- Job: keep dust and sprayed water out of the joint between a motor's terminal box and its lid. There are 400 V terminals inside.
- Datum: the centre of the box's round opening.
- The box rim is machined flat, 104 mm outside and 94 mm inside. Two lugs, 12 mm wide with round ends, reach inward from it; their ends are centred 42 mm from the datum, on opposite sides. The corners where they meet the rim have a 3 mm radius.
- An M4 screw goes down into each lug and clamps the lid. These two screws are all that presses the joint.
- The lid's face is flat over the whole rim and both lugs.
- Fitters take the lid off for wiring, and may have gear oil on their hands.
- The shed reaches 40 °C and the motor warms the box.
- Yearly need: 300.

Two screws have to close a joint 104 mm across, so the gasket must give way under little force. I take NBR sheet, 1 mm thick. It is soft enough for that and stands gear oil as well as water. The screws should press it to about 0.85 mm, and that 0.15 mm takes up small unevenness in the two faces. The outline is cut by laser, which needs no die for 300 a year.

The inner edge follows the opening and its lugs, so no rubber hangs into the box where wires are pushed past. The outside is 103 mm, 0.5 mm inside the rim all round, which keeps the edge from standing out when it is a little off centre. That leaves a band 4.5 mm wide.

At the lugs the gasket widens round two 4.5 mm holes. At least 3.75 mm of rubber lies between each hole and the inside, so water that creeps down a screw is still shut out.

The model, in FreeCAD:

```python
"""Lid gasket."""

import math

import FreeCAD as App
import Part
from FreeCAD import Vector


def mirrored(points):
    """The points of one side, then those of the other, in order round the outline."""
    return points + [(-u, *rest) for u, *rest in reversed(points)]


BOX_D = 104
RUBBER_T = 1
LID_SCREWS = mirrored([(42, 0)])
BOX_WALL = 5
BOX_LUG = 12


def disc(d, z0, z1, at=(0, 0)):
    u, v = at
    return Part.makeCylinder(d / 2, z1 - z0, Vector(u, v, z0))


def box_mouth(height):
    r = BOX_D / 2 - BOX_WALL
    lug_r = BOX_LUG / 2
    x = math.sqrt(r**2 - lug_r**2)  # where the sides of a lug meet the wall
    edges = []
    for u, v in LID_SCREWS:
        s = math.copysign(1, u)
        start = Vector(s * x, -s * lug_r, 0)
        lug_start = Vector(u, v - s * lug_r, 0)
        lug_end = Vector(u, v + s * lug_r, 0)
        end = Vector(s * x, s * lug_r, 0)
        across = Vector(-s * x, s * lug_r, 0)
        edges += [
            Part.LineSegment(start, lug_start).toShape(),
            Part.Arc(lug_start, Vector(u - s * lug_r, v, 0), lug_end).toShape(),
            Part.LineSegment(lug_end, end).toShape(),
            Part.Arc(end, Vector(0, s * r, 0), across).toShape(),
        ]
    mouth = Part.Face(Part.Wire(edges)).extrude(Vector(0, 0, height))
    corners = [
        e for e in mouth.Edges
        if e.BoundBox.ZLength > height / 2
        and abs(e.CenterOfMass.x) > LID_SCREWS[0][0] + 1
    ]
    return mouth.makeFillet(3, corners)


gasket = disc(BOX_D - 1, 0, RUBBER_T)
gasket = gasket.cut(box_mouth(RUBBER_T))
for screw in LID_SCREWS:
    gasket = gasket.cut(disc(4.5, 0, RUBBER_T, screw))

result = gasket
Part.show(result)
```
